This is the fixed foot between a robot arm and its mounting face. The face has six M10 screws on a 210 mm circle and two 8 mm pins opposite each other on the same circle, midway between screws, standing 10 mm proud. On the other side the first joint enters with a spigot 136 mm across and 16 mm long. The seam lies 92 mm from the mounting face, and the spigot has sixteen radial M5 threads 7.5 mm behind the seam. The joint's housing is 172 mm across; a rubber band 3 mm thick will cover seam and screws. The foot takes 950 N m of tilting and 800 N m of twist, outdoors. The yearly need is 40.

A round part that leads from a 136 mm bore to a 210 mm bolt circle is lathe work, so I turn it from thick 6061-T6 tube. The outside flares from 172 to 245 mm, and the inside is hollowed to follow it, which saves weight.

Tilting puts 4 × 950 / (6 × 0.21) = 3 kN on the hardest-pulled M10. The rim under the heads is 20 mm thick. Six scoops of 26 mm are milled into the flare, so that a 16 mm head and its key come straight down; at their foot they still leave about 5 mm to the hollow.

The spigot's screws share the twist: 800 / 0.068 / 16 = 735 N each. They also hold the joint against tilting, which pulls along the axis with up to 4 × 950 / (16 × 0.136) = 1.75 kN. Together that is 1.9 kN of shear on the hardest-loaded M5, or 150 MPa over its core of 12.7 mm², which a class 8.8 screw bears easily. Their holes are countersunk at the bottom of a well, so that the screws centre themselves and the heads sit close to the spigot. Over them the outside steps down to 168 mm for the band. The pin holes are 13 mm deep, so the pins never bottom.

The part in build123d (millimetres):

```python
"""Arm base. The flared foot, with a scoop for each of its six screws."""

from types import SimpleNamespace as Sizes
from build123d import *

CLEAR = {2: 2.4, 3: 3.4, 4: 4.5, 5: 5.5, 6: 6.6, 8: 9, 10: 11, 12: 13, 16: 17, 20: 21}
CONE_HEAD = {3: 6.72, 4: 8.96, 5: 11.2}  # ISO 10642
WELL = {3: 8.5, 4: 10.5, 5: 12.5}  # down to a sunk countersink
DOWEL_FREE = 0.03
UNDER_HEAD = 1.5  # wall left under a seam's countersunk screws, so that they work in shear
GAP = 0.5
BAND_T = 2
BASE_D = 245
BASE_BC = 210
BASE_RIM = 20
BASE_H = 92
BASE_PIN = 8
BASE_SCOOP = 26


def joint_size(**given):
    """One size of joint, and the levels of its cartridge: z = 0 is the seam, and the output lies toward +z."""
    j = Sizes(**given)
    j.r = j.od / 2
    j.z_bearing = -j.bearing_h
    j.z_race = -j.bearing_h / 2 - 1.2
    j.ring_od = j.race - 0.6
    j.nose = j.ball[0] + 2.8
    j.z_ledge = j.z_bearing - j.collar
    j.z_spline = j.z_boss - j.cup
    j.z_spline_back = j.z_spline - j.spline_w
    j.z_web = j.z_spline_back - j.web
    j.z_stack = j.z_web - 1 - j.overhang
    j.z_stack_back = j.z_stack - j.stack
    j.z_case = j.z_stack_back - j.overhang - 2
    j.z_rim = j.z_case - 3
    j.z_rear = j.z_case + 1.2 - j.ball[2]
    j.z_cover = j.z_case - j.ball[2] - 1
    j.z_brake = j.z_cover - j.brake_h
    j.z_board = j.z_rim - j.post_h
    j.z_radial = GAP + j.band / 2
    j.coil_room = j.motor - 2 * j.rim + 1.6
    j.post_bc = (j.case + j.motor) / 2
    j.mount_seat = -1 - j.mount[0] - 0.4
    j.radial_seat = j.spigot + 2 * UNDER_HEAD + CONE_HEAD[j.radial[0]] - j.radial[0]
    j.band_bore = j.od - 2 * BAND_T - 2  # stretched on; drawn nearly as it is fitted
    return j


LARGE = joint_size(name="Large", od=172, band=14, wall=6, spigot=136, slip=0.09, lap=16, radial=(5, 16, 12), flange=162, mount=(5, 8, 30, 151), dowel=(5, 16), collar=10, body=141, ledge=143,
                   bearing_h=16, ring_bore=108, race=133.5, roller=5, output=(5, 16, 20, 116.5), gear=135, spline_w=17, spline=(6, 16, 30, 120), pitch_d=101.6, cup=30.6, z_boss=6,
                   boss=64, boss_bore=32, boss_t=15, cup_screws=(10, 8, 25, 50), tight=0.055, web=13.4, motor=130, stack=37, overhang=6.5, stator_bore=98, rotor_bore=82, rim=2.2, slots=24,
                   case=141, ball=(30, 42, 7), shaft_bore=23, tube=20, tube_bore=17, brake=84, brake_h=17, brake_screws=(4, 3, 25, 74), encoder=44, post=3, post_h=35,
                   board_d=142, lead_hole=(10, 56), motor_plug=17, trunk=8, spring=(0.4, 4, 2.7, 55), rated=685, peak=800, speed=120, amps=(34, 40))
DOWN = (Align.CENTER, Align.CENTER, Align.MAX)
FLIP = Rot(180, 0, 0)


def corners(points):
    """A half section as (diameter, z); a third number chamfers that corner."""
    plain, out = [Vector(p[0] / 2, p[1]) for p in points], []
    for k, point in enumerate(points):
        if len(point) == 2:
            out.append(plain[k])
        else:
            out += [plain[k] + (plain[n] - plain[k]).normalized() * point[2] for n in (k - 1, (k + 1) % len(points))]
    return [(round(2 * p.X, 4), round(p.Y, 4)) for p in out]


def outline(points, plane=Plane.XY, radius=0):
    """A sketch with straight sides, and round corners if a radius is given."""
    with BuildSketch(plane) as sketch:
        with BuildLine():
            Polyline(*points, close=True)
        make_face()
        if radius:
            fillet(sketch.vertices(), radius)
    return sketch.sketch


def half_section(points):
    """The sketch that is revolved about z."""
    return outline([(d / 2, z) for d, z in corners(points)], Plane.XZ)


def turned(points):
    with BuildPart() as part:
        revolve(half_section(points), Axis.Z)
    return part.part


def circle_of(count, diameter, z, start=0, down=False):
    """Places on a bolt circle."""
    return [Rot(0, 0, start + 360 * k / count) * Pos(diameter / 2, 0, z) * (FLIP if down else Pos()) for k in range(count)]


def radial_places(j, diameter):
    """The screws under a seam's band, looking outward."""
    return [place * Rot(0, 90, 0) for place in circle_of(j.radial[1], diameter, j.z_radial, 180 / j.radial[1])]


def drill(places, diameter, depth):
    """Holes that go down from each place."""
    with Locations(*places):
        Cylinder(diameter / 2, depth, align=DOWN, mode=Mode.SUBTRACT)


def radial_holes(j, seam):
    """Countersunk at the foot of a well, so that the screws centre themselves and sit close to the spigot."""
    head, clear, well = CONE_HEAD[j.radial[0]], CLEAR[j.radial[0]], WELL[j.radial[0]]
    top, foot = (j.od - BAND_T - j.radial_seat) / 2, (j.spigot - j.radial_seat) / 2 - 1
    mouth = well - 2.5  # between it and the well's wall lies what the drill's point has left
    hole = turned([(0, top), (well, top), (well, (mouth - head) / 2 + 0.75), (mouth, (mouth - head) / 2), (clear, (clear - head) / 2), (clear, foot), (0, foot)])
    add([seam * place * hole for place in radial_places(j, j.radial_seat)], mode=Mode.SUBTRACT)


BASE_SEAM = Pos(0, 0, BASE_H) * FLIP


def arm_base_section():
    j, top = LARGE, BASE_H - GAP
    return [(j.spigot, top, 0.8), (j.od - 4, top), (j.od - 4, top - j.band), (j.od, top - j.band), (j.od, 68), (184, 54), (208, 38), (BASE_D, BASE_RIM), (BASE_D, 0, 1),
            (180, 0, 1), (180, 14), (150, 40), (j.spigot - 8, BASE_H - j.lap - 8), (j.spigot - 8, BASE_H - j.lap), (j.spigot, BASE_H - j.lap)]


def base_pins(z, down=False):
    return circle_of(2, BASE_BC, z, 30, down)


with BuildPart() as base:
    revolve(half_section(arm_base_section()), Axis.Z)
    drill(circle_of(6, BASE_BC, BASE_RIM), CLEAR[10], BASE_RIM)
    drill(circle_of(6, BASE_BC, BASE_H), BASE_SCOOP, BASE_H - BASE_RIM)
    drill(base_pins(0, True), BASE_PIN + DOWEL_FREE, 13)
    radial_holes(LARGE, BASE_SEAM)

result = base.part
```
